The stand of a track-mounted robot must hold up one edge of the track's cover. This piece is that ledge. Heights are from the carriage.

- The cover's edge is 300 mm long, centred on the stand, and rests at 154 mm.
- It is welded to the flat side of a steel column 250 mm wide, whose corners have a 25 mm radius.
- That side has a 100 mm hand hole, centred at 75 mm, which must stay usable.
- A post, cut to suit, will be welded under the middle.
- Load: 300 N downward anywhere on the ledge.
- Painted with the stand; 800 a year.

A ledge with a face to weld is simply an angle, so I saw a 300 mm length of 30 × 30 × 3 mm S235 and do nothing else to it. One leg lies level with its top at 154 mm. The other hangs down the column to 124 mm, where it covers only the top millimetre of the hand hole.

The column is flat for 200 mm, so each end stands out 50 mm. With 300 N at the very end, the bending is 15 Nm on a section modulus of about 650 mm³, or 23 MPa. Across the level leg, 300 N at 27 mm spreads over only about 50 mm of length at an end and gives 108 MPa. Both are safe in mild steel, and a folded or gusseted bracket would only add work.

Both sums lean on the column alone, so the ledge needs no post. One under the middle would stand across the hand hole: cut from this same angle, it takes 30 mm of the 100 mm width and leaves at most 50 mm clear, too tight for a working hand. So I have asked the post's designer to leave the whole post out of the stand. That must be settled before the stand is welded; this ledge then hangs on the column alone.

CAD program (FreeCAD, mm):

```python
"""Cover bearer, lying along z. x points out from the column and y down; y = 0 is the ledge's top, 154 above the carriage."""

import FreeCAD as App
import Part
from FreeCAD import Vector

BEARER = 30
BEARER_WALL = 3
BEARER_LENGTH = 300


def outline(*corners):
    """A face through corners (u, v)."""
    points = [Vector(u, v, 0) for u, v in corners]
    return Part.Face(Part.makePolygon(points + points[:1]))


def angle_section():
    return outline((0, 0), (BEARER, 0), (BEARER, BEARER_WALL), (BEARER_WALL, BEARER_WALL), (BEARER_WALL, BEARER), (0, BEARER))


bearer = angle_section().extrude(Vector(0, 0, BEARER_LENGTH))

result = bearer
Part.show(result)
```
